A small battery toy of about 110 g needs a handle that a child can hook a finger under. It stands across the body and must take a 10 N pull straight up.

Measure from the toy's cross shaft, in the middle plane. The body offers two round sockets at 11.6 mm to each side. They are 2.85 mm across, open at height 17.5 and end at 12.2, and their lowest 2.6 mm are parallel. The builder pushes the handle in by hand, without glue or tools.

The battery lid lies between the sockets. It is 19.6 mm wide, its top is at height 28.7 and has edges rounded by 0.5 mm, and it must slide out lengthwise under the handle while raised by up to 5.5 mm. Keep the whole toy under 47.5 mm above the shaft: it is to be 80 mm tall, and the shaft stands 32.5 mm above the ground. We need 100,000 a year.

I make the handle as one round ABS rod, 2.8 mm thick, bent like a staple. It lies flat in the mould's parting, so it needs no slides.

The legs run straight up from the sockets to height 32.6, leaving 20.4 mm between them for the 19.6 mm lid. Above that they step in to 9.3 mm from the middle, and the crown tops out at 45.2. That leaves 13.7 mm over the closed lid for a finger. Raised by the full 5.5 mm, the lid reaches height 34.2, between the bends, and its rounded edges clear them by only 0.05 mm; raised by 5 mm, they clear by 0.3 mm. Two mouldings don't hold 0.05 mm, so at the full lift the lid may rub. `LOOP_JOG_Z` must go up by 0.5 mm, to (34, 38), which leaves 0.3 mm there too; the crown stays where it is.

With 10 N in the middle of the crown, taken as a simple beam between the sockets, the bending is 10 × 23.2 / 4 = 58 N mm, or 27 MPa in the rod. Half the pull goes to each leg. The rod is 0.05 mm clear of its socket, and four crush ribs, 0.1 mm over the hole, grip in the parallel part. Only their crests deform, so a hand can push it home. The pull-out force is to be tested.

The part in CadQuery (millimetres):

```python
"""Loop. X of the piece lies across the body, Y upward."""

import math
import cadquery as cq

SLIP = 0.1  # of a piece that is laid or slid in
SHANK_PLAY = 0.05  # a pushed-in peg is clear of its hole
RIB_GRIP = 0.1  # and only the crests of its four crush ribs grip, with 15 to 30 N
RIB_CREST = 0.06
RIB_FLANK = 0.4
SEAT_L = 2.6  # parallel length of a hole that grips or bears
LEAD = 0.3  # lead-in chamfer
LOOP_D = 2.8
LOOP_Y = (11.6, 9.3)
LOOP_JOG_Z = (33.5, 37.5)  # high enough for the cover to slide out under it
LOOP_TOP = 45.2
LOOP_R = 3.5
LOOP_SOCKET_Z = (12.2, 17.5)


def ribs(hole, root, tip, count=4, grip=RIB_GRIP):
    """Crush ribs along Y, larger by grip over their crests than the hole that they are pushed into."""
    plane = cq.Workplane("XZ", origin=(0, root, 0))
    peg = (
        plane.circle((hole + grip) / 2)
        .extrude(root - tip)
        .faces("<Y")
        .edges()
        .chamfer(LEAD + 2 * SLIP)
    )
    return (
        cq.Workplane("XZ", origin=(0, root, 0))
        .polarArray((hole + grip + RIB_CREST) / 2 - RIB_FLANK / math.sqrt(2), 0, 360, count)
        .polygon(4, RIB_FLANK * math.sqrt(2))
        .extrude(root - tip)
        .intersect(peg)
    )


top = LOOP_TOP - LOOP_D / 2
right = [(LOOP_Y[0], LOOP_SOCKET_Z[0]), (LOOP_Y[0], LOOP_JOG_Z[0]), (LOOP_Y[1], LOOP_JOG_Z[1]), (LOOP_Y[1], top)]
points = right + [(-x, y) for x, y in reversed(right)]
path = cq.Wire.makePolygon([cq.Vector(x, y, 0) for x, y in points]).fillet(LOOP_R)

loop = (
    cq.Workplane("ZX", origin=(*right[0], 0))
    .circle(LOOP_D / 2)
    .sweep(path)
    .faces("<Y")
    .edges()
    .chamfer(LEAD)
)
crush = ribs(LOOP_D + SHANK_PLAY, LOOP_SOCKET_Z[0] + SEAT_L, LOOP_SOCKET_Z[0])
for side in (1, -1):
    loop = loop.union(crush.translate((side * LOOP_Y[0], 0, 0)))

result = loop
```
